In a sheet-metal box under a drone, a 3.5 kg battery pack, 129 mm wide, 150 mm long and 116 mm high with edges rounded by 4 mm, slides in from the rear and needs a floor and a front stop. Measure from the box's rear edge, its centreline and its underside. The side walls are 131.6 mm apart inside, and the front wall is 184 mm ahead. Two curved slots break each side wall at the height of the pack's bottom, 47 and 117 mm ahead and 14 mm long there. Foam on the door and roof settles the pack with its front 155.3 mm ahead and its bottom 17 mm up. Below it, payload nuts rise to 12.4 mm, at 31 and 131 mm ahead and 50 mm to each side. The hardest landing is 25 g, or 860 N on the floor. Packs are changed many times a day; 200 boxes are built a year.

The pack needs support only along its edges, so the tray is a frame of 2 mm 5052 sheet, laser-cut and bent, that fits between the side walls and is welded to them. A 112 x 126 mm window saves weight and lies over the nuts, which stay 4.6 mm below the pack.

The side rails are 9.8 mm wide, and the pack, with its rounded edges, rests on the inner 4.5 mm of each. Close to the wall the load has a short lever: 430 N a side at 7.5 mm is 3.2 N m. The slots leave 124 mm a side to weld, and beside a weld 5052 softens until it yields at about 90 MPa. In 1.21 mm sheet, like the box's, even unbroken runs between the slots would bring about 106 MPa, and stitched welds more, so the rails would yield in the hardest landing. The tray is therefore of 2 mm sheet and welded all along between the slots, which brings the rails down to 39 MPa. The model below shows no welds.

At the front the sheet turns up into the stop, 110 mm wide and 24 mm high, with its rear face where the pack must end. The stop is narrower than the tray, so the bend runs free of the side walls. The pack slides over the flat upper face, and the window's corners are rounded by 8 mm.

The part in CadQuery (millimetres):

```python
"""Battery tray. A frame between the box's sides, over the payload nuts; its front turns up as the pack's stop. z = 0 is its upper face, 17 above the box's underside. The box's rear edge is y = 78, and its front lies toward -y."""

import cadquery as cq

SHEET, BEND_R, RELIEF = 2, 2, 1.6  # folded pieces are bent to one thickness
BOX_W, BOX_SHEET = 134, 1.21  # outside width, and thickness of the walls
BOX_BACK = 78
BOX_GAP = 0.3
PAYLOAD_Y = -3
DOOR_Y = BOX_BACK + BOX_GAP  # its inner face
FOAM_T = 8
FOAM_SQUEEZE = 0.3
PACK = (129, 150, 116)  # 48 cells of 21.7 x 70.3 lie two long and nested five by five, 120 x 97, under the protection board
PACK_BACK = DOOR_Y - FOAM_T * (1 - FOAM_SQUEEZE)
PACK_FRONT = PACK_BACK - PACK[1]
SHELF_WINDOW = (112, 126)
STOP_W = 110
STOP_H = 24

SHELF_FRONT = PACK_FRONT + BEND_R + RELIEF

shelf = (
    cq.Workplane("XY", origin=(0, (SHELF_FRONT + BOX_BACK) / 2, 0))
    .rect(BOX_W - 2 * BOX_SHEET, BOX_BACK - SHELF_FRONT)  # its sides are welded to the walls all along between the slots
    .extrude(-SHEET)
)
window = (
    cq.Workplane("XY", origin=(0, PAYLOAD_Y, 0))
    .rect(*SHELF_WINDOW)
    .extrude(-SHEET)
    .edges("|Z")
    .fillet(8)
)

stop = (
    cq.Workplane("YZ")
    .moveTo(SHELF_FRONT, -SHEET)
    .lineTo(PACK_FRONT + BEND_R, -SHEET)
    .tangentArcPoint((PACK_FRONT - SHEET, BEND_R), relative=False)
    .lineTo(PACK_FRONT - SHEET, STOP_H)
    .lineTo(PACK_FRONT, STOP_H)
    .lineTo(PACK_FRONT, BEND_R)
    .tangentArcPoint((PACK_FRONT + BEND_R, 0), relative=False)
    .lineTo(SHELF_FRONT, 0)
    .close()
    .extrude(STOP_W / 2, both=True)
)

result = shelf.cut(window).union(stop)
```
